The cutting edge of a grapple jaw scrapes over concrete, digs into rubble and pinches stones against its opposite number. It wears out first, and a hire yard changes it with hand tools.

It lies flat on the outside of the jaw's lip, which is 332 mm wide and 97 high, and starts 18 mm above the cutting edge. The lip has five 13.5 mm holes in a row, 63.5 mm apart and centred on the width, 62.5 mm above the cutting edge. Pockets behind them hold M12 nuts. Nothing may stand proud of the outer face, which rubs along the ground.

The jaw works 350 mm wide. Shut, the edges press together with up to 8.7 kN; if one jaw alone meets something solid, its edge bears 18 kN. Each grapple has two: 600 a year, plus spares.

Wear decides the material: 450 HB plate, 10 mm thick, laser-cut to 350 × 125 mm. It covers the lip completely, with 10 mm to spare above and 18 mm below.

A jaw that closes on something solid has its edge pushed outward, off the lip, so the plate bends at the screws, 62.5 mm up. Taken square to the plate and over the full width less five countersinks, 18 kN gives 18,000 × 62.5 × 6 / ((350 − 5 × 26.9) × 10²) = 313 MPa. With a stone caught at one corner, the worst section slants at 45° through the end screw, 78 mm from the corner and 129 mm long without the countersink: 18,000 × 78 × 6 / (129 × 10²) = about 650 MPa. Plate of 450 HB yields at about 1,100 MPa, so it bears both.

The edge is bevelled at 30° on the inside only, down to a 4 mm land. A sharper edge would blunt or chip on concrete. The bevel ends 10.4 mm up, below the lip, so the seat stays full and flat.

Screw heads must not drag, so the five holes are countersunk 26.9 mm wide for M12 heads. The cones are 6.7 mm deep and leave 3.3 mm of straight hole. In plate this hard, that takes carbide tools.

The part in CadQuery (millimetres):

```python
"""Blade. z = 0 is the outer face; the edge at y = 0 is bevelled on the inside."""

from math import radians, tan
import cadquery as cq

M12_CLEAR = 13.5
BLADE_W = 350
BLADE_H = 125
BLADE_T = 10
BEVEL_ANGLE, BEVEL_LAND = 30, 4
BLADE_SCREWS, BLADE_PITCH, BLADE_SINK = 5, 63.5, 26.9  # seats for ISO 10642 M12
BLADE_HOLES = [(k - (BLADE_SCREWS - 1) / 2) * BLADE_PITCH for k in range(BLADE_SCREWS)]


bevel = (
    cq.Workplane("YZ")
    .polyline([
        (0, BEVEL_LAND),
        ((BLADE_T - BEVEL_LAND) / tan(radians(BEVEL_ANGLE)), BLADE_T),
        (0, BLADE_T),
    ])
    .close()
    .extrude(BLADE_W, both=True)
)

result = (
    cq.Workplane("XY")
    .box(BLADE_W, BLADE_H, BLADE_T, centered=(True, False, False))
    .edges("|Z")
    .fillet(2)
    .cut(bevel)
    .faces("<Z")
    .workplane(origin=(0, BLADE_H / 2, 0))
    .pushPoints([(x, 0) for x in BLADE_HOLES])
    .cskHole(M12_CLEAR, BLADE_SINK, 90)
)
```
